In a robot joint's brake, a hardened steel star must slip on the motor shaft at 2.0 to 2.4 N m when it is caught at speed, and a dry friction face is wanted on each side of it; that makes 18,000 pieces a year. About the shaft's axis, the shaft is 23 mm across with two flats 21.8 mm apart, the star's hub runs from 23.3 to 35 mm diameter, and a wave spring of 26 to 35 mm diameter presses the stack with about 400 N against a shoulder on the shaft, 25 mm across and 24.4 mm inside its chamfer. The faces must turn with the shaft, and a locking pin's collar comes as near as 24.5 mm to the axis.

Steel on steel would gall when dry, so the star runs between two washers of hard phosphor bronze. The spring loads one face at a mean radius of about 15 mm; the shoulder bears the other near its bore, at about 12 mm. With a friction of about 0.2, 400 N gives 400 x 0.2 x (0.015 + 0.012) = 2.2 N m, inside the range.

The washer is as wide as the star's hub, 35 mm. That leaves 7 mm to the pin's collar, and under the spring it spreads the load to about 0.9 MPa on average. On the shoulder the width helps little: 1 mm of bronze bends away from the star where nothing backs it, so nearly all the load passes between 23.3 and 24.4 mm diameter, on 41 mm² at about 10 MPa. Hard bronze bears that without yielding, but this face will wear first, and its wear over repeated catches at speed is still to be tested.

Its hole copies the shaft's two flats with 0.1 mm of play, so the washer cannot turn on the shaft, and all slip happens on the star. Even when the star slips at 2.4 N m, each washer passes on at most about 1.3 N m, or some 180 N at the corners of the flats, which 1 mm of hard strip can bear. At this number a blanking tool pays.

The part in FreeCAD (millimetres):

```python
"""Large friction washer."""

import math

import FreeCAD as App
import Part
from FreeCAD import Vector

tail_d = 23
star_d = 35

# the star's friction washers, their spring and flats
washer = 1
flat = 0.6
play = 0.1

shaft_flats = tail_d - 2 * flat

r = (tail_d + play) / 2
y = (shaft_flats + play) / 2
x = math.sqrt(r**2 - y**2)

hole = Part.Face(Part.Wire([
    Part.LineSegment(Vector(-x, -y, 0), Vector(x, -y, 0)).toShape(),
    Part.Arc(Vector(x, -y, 0), Vector(r, 0, 0), Vector(x, y, 0)).toShape(),
    Part.LineSegment(Vector(x, y, 0), Vector(-x, y, 0)).toShape(),
    Part.Arc(Vector(-x, y, 0), Vector(-r, 0, 0), Vector(-x, -y, 0)).toShape(),
]))
part = Part.makeCylinder(star_d / 2, washer)
part = part.cut(hole.extrude(Vector(0, 0, washer)))

result = part
Part.show(result)
```
